Inside the head of a hand-wound trailer jack, a horizontal crank must turn an upright screw at the same speed. This gear sits on the crank, a 12.7 mm rod, and meshes with a mate of the same size whose teeth will follow this design. Measured along the crank from the point where both axes cross, a bushing's flange at 21.8 mm takes the gear's thrust, and a spacer ends at 8.7 mm. A 4 mm cross pin, 20 mm long, passes through the rod at 19.5 mm and must drive the gear. All of it turns inside an upright tube of 49 mm bore. The torque reaches 32 N·m when a user pushes against an end stop. The gears are greased but never adjusted. Output is 60,000 a year.

Equal speed at a right angle calls for mitre gears. Ten teeth of module 3 give a pitch diameter of 30 mm, where 32 N·m makes a tooth force of about 2.1 kN. The teeth have a 22.5 degree pressure angle and rounded roots, with 0.45 mm of backlash because nobody sets the mesh.

At this volume the gear is pressed from nickel-steel powder, sintered, hardened and oiled. The teeth, bore and slot all open along the axis, so the die needs no side movement.

The cross pin lies in a slot 4.2 mm wide and deep, right across the back. Two teeth stand over the slot and bridge it where it weakens the body. The pin sinks 0.2 mm below the back, so it touches the bushing only when the crank is pulled outward. The back is chamfered from 10.8 mm radius outward, because a square corner at 15 mm would hit the round tube.

CAD program (FreeCAD, mm):

```python
"""Crank gear."""

import FreeCAD as App
import Part
from FreeCAD import Vector
from math import acos, atan, cos, pi, radians, sin, sqrt, tan

PLAY = 0.1
CROSS_PIN = (4, 20)
TUBE_R = 27
TUBE_T = 2.5
BORE_R = TUBE_R - TUBE_T  # sized in the rolls to 0.3 on the diameter, with the seam scarfed
FLAT_DEPTH = 1.2
BUSH_BORE = 12.9
BUSH_FLANGE_T = 1.5
BUSH_Y = BORE_R - FLAT_DEPTH - BUSH_FLANGE_T
MODULE, TEETH, PRESSURE_ANGLE, BACKLASH, ROOT_FILLET, GEAR_TOE, GEAR_HUB_R = 3, 10, 22.5, 0.45, 3.5, 8.7, 8.2
GEAR_R = MODULE * TEETH / 2
GEAR_HEEL = [(0, 0), (GEAR_R - 4.2, 0), (GEAR_R - 0.3, 2.7), (GEAR_R, 2.7)]  # the chamfered back clears the tube
CRANK_GEAR_BACK = BUSH_Y - PLAY
PIN_SLOT_W = CROSS_PIN[0] + 0.2
CRANK_GEAR = dict(back=CRANK_GEAR_BACK, phase=0, bore=BUSH_BORE, slot=3 * GEAR_R)  # the pin is driven through an open slot, which two teeth bridge


def gear_tooth():
    """One tooth on +x: the involute of the back cone on a rounded foot, tapering toward the apex."""
    cone, alpha = GEAR_R * sqrt(2), radians(PRESSURE_ANGLE)
    base, flank = cone * cos(alpha), []
    for k in range(7):
        r = base + (cone + MODULE - base) * (k / 6) ** 1.5
        roll = acos(base / r)
        half = (pi * MODULE - BACKLASH) / (4 * cone) + tan(alpha) - alpha - tan(roll) + roll
        flank.append((r * cos(half) - cone, r * sin(half)))
    sections = []
    for size in (0.4, 1.3):
        side = [(x * size, y * size) for x, y in flank]
        (x, y), fillet = side[0], ROOT_FILLET * size
        mid = (x - fillet * sin(pi / 6), y + fillet * (1 - cos(pi / 6)))
        foot = (x - fillet * sin(pi / 3), y + fillet * (1 - cos(pi / 3)))
        # the section lies square to the pitch cone
        left = [Vector(GEAR_R * size + x / sqrt(2), y, -GEAR_R * size + x / sqrt(2)) for x, y in [foot, mid, *side]]
        right = [Vector(p.x, -p.y, p.z) for p in reversed(left)]
        left_flank, right_flank = Part.BSplineCurve(), Part.BSplineCurve()
        left_flank.interpolate(left[2:])
        right_flank.interpolate(right[:-2])
        sections.append(Part.Wire([
            Part.Arc(*left[:3]).toShape(),
            left_flank.toShape(),
            Part.LineSegment(left[-1], right[0]).toShape(),
            right_flank.toShape(),
            Part.Arc(*right[-3:]).toShape(),
            Part.LineSegment(right[-1], left[0]).toShape(),
        ]))
    return Part.makeLoft(sections, True, True)


def turned(profile):
    """Solid of revolution about z from (radius, z) points."""
    points = [Vector(r, 0, z) for r, z in profile]
    face = Part.Face(Part.makePolygon(points + points[:1]))
    return face.revolve(Vector(0, 0, 0), Vector(0, 0, 1), 360)


def gear_body(back, phase):
    """Teeth, root cone and hub, with the apex at the origin and the back face at z = -back."""
    root, floor, hub = tan(pi / 4 - atan(1.25 * MODULE / (GEAR_R * sqrt(2)))), GEAR_R + 0.5, GEAR_HUB_R + PLAY
    blank = turned([(0, -GEAR_TOE), (0, -back), (GEAR_R + 1, -back), (GEAR_R + 1, -floor), (floor * root, -floor),
                    (hub, -hub / root), (GEAR_HUB_R, -GEAR_TOE)])
    tooth = gear_tooth()
    teeth = [tooth.rotated(Vector(0, 0, 0), Vector(0, 0, 1), phase + i * 360 / TEETH) for i in range(TEETH)]
    envelope = turned([(0, -GEAR_TOE), *[(r, z - back) for r, z in GEAR_HEEL], (GEAR_R, -GEAR_TOE)])
    return blank.fuse(teeth).common(envelope)


def mitre_gear(back, phase, bore, slot):
    shaft = Part.makeCylinder(bore / 2, 2 * back, Vector(0, 0, -2 * back))
    x, w = -slot / 2, PIN_SLOT_W / 2
    sides = Part.makePolygon([
        Vector(x, -w, -back + w),
        Vector(x, -w, -back - w),
        Vector(x, w, -back - w),
        Vector(x, w, -back + w),
    ])
    crown = Part.Arc(Vector(x, w, -back + w), Vector(x, 0, -back + 2 * w), Vector(x, -w, -back + w)).toShape()
    pin_slot = Part.Face(Part.Wire(sides.Edges + [crown])).extrude(Vector(slot, 0, 0))
    return gear_body(back, phase).cut(shaft).cut(pin_slot).removeSplitter()


result = mitre_gear(**CRANK_GEAR)
Part.show(result)
```
